- Behind the thin ABS nose cover of a robot cart, something must pass a bump on to the steel bulkhead before the cover caves in. This is the piece for the left half, with left as seen by someone who faces the cover from outside.
- Place: 235 mm left of the cart's middle, 188 mm above the floor.
- There the cover's inner face is 115.5 mm ahead of the bulkhead. It is swept back 13.5° toward the side, and leans forward 3° going up.
- The piece stays with the cover when that is taken off forwards. It must not rattle on the bulkhead or hold the cover off its seat.
- A laser scanner looks out below; keep above 140 mm from the floor.
- Load: half of the cart's 4.8 kN peak thrust.
- 600 a year.

It only has to be a prop in compression, so a length of flat bar will do. I choose ABS, because it bonds to the ABS cover and expands with it.

The bar is 90 by 15 mm. Half the thrust, 2.4 kN, over 1350 mm² is 1.8 MPa, which the plastic hardly notices. The 90 mm width also spreads the push over the thin cover wall and gives the glue its area.

One end is sawn square and faces the bulkhead. The other is sawn to the cover's compound angle, 13.5° in plan and 3° in lean, so that the whole end face is glued. Two saw cuts make the piece, with no tool of its own.

At its middle it is 114.3 mm long. That leaves 0.15 mm for the glue and 1 mm to the bulkhead, so it touches only when the nose is pushed in. Its underside is 180 mm above the floor, clear of the scanner.

CAD program (CadQuery, mm):

```python
"""Left cover strut. The origin is the middle of its square end, at the bulkhead; -Y points to the cover, and Z up."""

import math
import cadquery as cq

APEX = 906  # where the two flanks of an end would meet
FLANK = 13.5  # sweep of each flank
COVER_WALL = 4
COVER_BLOCK_W = 90
COVER_BLOCK_T = 15
COVER_STRUT = (235, 188, 3, 0, 1)
FRAME_T = 6
END_Y = 724


def cos(degrees):
    return math.cos(math.radians(degrees))


def tan(degrees):
    return math.tan(math.radians(degrees))


def prop_length(prop):
    x, _, _, inset, gap = prop
    return APEX - (COVER_WALL + inset + 0.15) / cos(FLANK) - x * tan(FLANK) - END_Y - FRAME_T - gap


prop = COVER_STRUT
hand = -1

length = prop_length(prop)
cover_face = cq.Plane(origin=(0, -length, 0), normal=(-hand * tan(FLANK), 1, tan(prop[2])))
waste = cq.Workplane(cover_face).rect(4 * length, 4 * length).extrude(-2 * length)

result = (
    cq.Workplane("XY")
    .box(COVER_BLOCK_W, 2 * length, COVER_BLOCK_T)
    .translate((0, -length, 0))
    .cut(waste)
)
```
